A toy robot's small motor stands shaft down between two wooden walls. This part closes the top: it holds the motor down, centres its rear end and stops it from turning.

Measured from the motor's axis:
- Walls: inner faces 20.6 mm apart, each 2.5 mm thick, with a slot 12 mm long and 2.6 mm high centred on the axis.
- Motor's rear boss: 10 mm diameter, 2.3 mm high, with a flat 3.55 mm ahead of the axis.
- A fixed 2.5 mm cross rod passes 13 mm ahead, its centre 3.3 mm above the motor's end face. Keep clear.
- A back plate stands 11 mm behind.
- Loads at stall: 4 N along the shaft, 2.9 mN m about it.
- The motor must have no sideways play, though hole sizes vary a little.
- Pupils push it on by hand. 20,000 a year.

The walls' 2.6 mm slots call for 2.5 mm sheet, and I laser cut the plate from plywood. It spans the 20.6 mm between the walls, with a 12 mm tab each side that fills its slot lengthwise.

A plain round hole would be either loose or too tight. I cut it 0.3 mm larger than the boss and leave two rounded nibs that reach 0.04 mm into it. The boss crushes them and bears against a straight edge 3.55 mm ahead of the axis. That edge also keys the motor: 2.9 mN m on a flat about 3.5 mm to each side of the middle is under 1 N.

The front edge stops 10 mm ahead of the axis, 1.75 mm short of the cross rod. The rear edge reaches the back plate. Beside the hole 12.3 mm of wood remains, and 4 N across the span gives it only about 2 MPa.

The part in OpenSCAD (millimetres):

```openscad
// Upper motor plate. Sketched in x, across, and y, toward the back. The motor's axis stands at y = 15, and its end face lies on z = 0. It holds the motor down, centres its rear boss and keys it by the boss's flat.

$fn = 96;

PLY = 2.5;
LEAD_IN = 0.3;
BODY_INNER = 20.6;
BODY_BACK = 26;
MODULE = 0.5;
TEETH = 50;
WORM_D = 6;
WORM_V = MODULE * TEETH / 2 + WORM_D / 2 - MODULE; // the motor's axis, behind the origin
MOTOR_REAR_D = 10;
MOTOR_REAR_FLAT = 3.55;
// nibs in the hole are crushed by the boss, so the motor has no play
SEAT_PLAY = 0.15;
NIB_R = 1;
NIB_CRUSH = 0.04;
UPPER_PLATE_FRONT = 5; // the front edge clears the cross rod
MOTOR_TAB = 12;
SIDE_OUT = BODY_INNER / 2 + PLY;

// The hole for a motor's boss, with nibs a third of a turn apart.
module seat_sketch(d, first, nibs) {
    difference() {
        circle(d / 2 + SEAT_PLAY);
        for (i = [0 : nibs - 1])
            rotate(first + 120 * i)
                translate([d / 2 - NIB_CRUSH + NIB_R, 0])
                    circle(NIB_R);
    }
}

// a push fit on the 130 motor's rear boss
module keyed() {
    intersection() {
        seat_sketch(MOTOR_REAR_D, 30, 2);
        translate([-MOTOR_REAR_D, -MOTOR_REAR_FLAT])
            square(2 * MOTOR_REAR_D);
    }
}

module plate() {
    linear_extrude(PLY)
        difference() {
            union() {
                translate([-BODY_INNER / 2, UPPER_PLATE_FRONT])
                    square([BODY_INNER, BODY_BACK - UPPER_PLATE_FRONT]);
                translate([0, WORM_V])
                    offset(r = LEAD_IN)
                        square([2 * (SIDE_OUT - LEAD_IN), MOTOR_TAB - 2 * LEAD_IN], center = true);
            }
            translate([0, WORM_V])
                keyed();
        }
}

plate();
```
